This small lever holds a microwave drawer shut until someone pulls or the motor opens it. Two per oven make 40,000 a year.

Datum: its pivot, on the bracket's face; y toward the rear, -x toward the drawer's latch head.
- Pivot: a 7 mm post, 6.3 mm high, under a 9 mm washer.
- Latch head: acetal, 6 mm thick, in the same layer. When shut, its holding slope passes through (-10.5, 35.6) at 35 degrees to y, the direction of travel. Its crest reaches x = -8; its entering nose is at x = -13.
- Spring: 9 mm outside, 7.4 mm inside, on the line y = 26, between the lever at x = 0 and a wall at x = 20. It pushes with 8 N, rising by 1 N/mm.
- Stops: 4 mm pins at (13, 4.4) and (13, -5.8).

It works dry, ten times a day for ten years.

Nylon 6 suits a part that rubs on acetal without grease, and a flat outline 6 mm thick moulds in a plain two-part tool.

The tooth is a 2 mm radius centred at (-8.9, 34.4), where it touches the middle of the holding slope. Being round, it slides over the crest without a corner to wear. A 16 x 4 mm tail swings between the pins and allows 2 degrees inward and 8 outward. Inward, the tooth still clears the entering nose by about 0.9 mm; over the crest it needs only 5 degrees outward.

A peg of 4 x 6 mm section, 7.2 mm over its corners, keeps the spring in place. The arm is 4 mm wide. At the crest the tooth carries 8 N, 8.4 mm beyond the spring: 67 N·mm on 16 mm3, or 4 MPa. Drag on the head changes that little, and it is low for nylon. The bore is 7.3 mm, loose enough to swing freely.

CAD program (CadQuery, mm):

```python
"""Latch hook. Its round tooth lies halfway down the head's slope."""

import math
import cadquery as cq

DRAFT = 1
HEAD_HALF = 9
CREST = 5
NOTCH_Y = 496
SLOPE = 35
LATCH_T = 6
PIVOT = (22, 464)
POST_D = 7
HOOK_R = 2
SPRING_Y = 490
SLOPE_RUN = 1 / math.tan(math.radians(SLOPE))

away = (HOOK_R * math.cos(math.radians(SLOPE)), -HOOK_R * math.sin(math.radians(SLOPE)))
seat = SPRING_Y - PIVOT[1]
x = HEAD_HALF + CREST / 2 + away[0] - PIVOT[0]
y = NOTCH_Y + CREST / 2 * SLOPE_RUN + away[1] - PIVOT[1]

boss_r = 6.5
tail_x = math.sqrt(boss_r**2 - 2**2)  # where the tail leaves the boss
arm_y = math.sqrt(boss_r**2 - 4**2)  # where the arm leaves the boss

hook = (
    cq.Workplane("XY")
    # tail between the stops
    .moveTo(tail_x, -2)
    .lineTo(16, -2)
    .lineTo(16, 2)
    .lineTo(tail_x, 2)
    .threePointArc((boss_r * math.sqrt(0.5), boss_r * math.sqrt(0.5)), (0, boss_r))
    # spring guide
    .lineTo(0, seat - 2)
    .lineTo(10, seat - 2)
    .lineTo(10, seat + 2)
    .lineTo(0, seat + 2)
    # arm and round tooth
    .lineTo(0, y + HOOK_R)
    .lineTo(x, y + HOOK_R)
    .threePointArc((x - HOOK_R, y), (x, y - HOOK_R))
    .lineTo(-4, y - HOOK_R)
    .lineTo(-4, arm_y)
    .threePointArc((-boss_r, 0), (tail_x, -2))
    .close()
    .extrude(LATCH_T, taper=DRAFT)
    .faces(">Z")
    .workplane(origin=(0, 0, 0))
    .hole(POST_D + 0.3)
)

result = hook
```
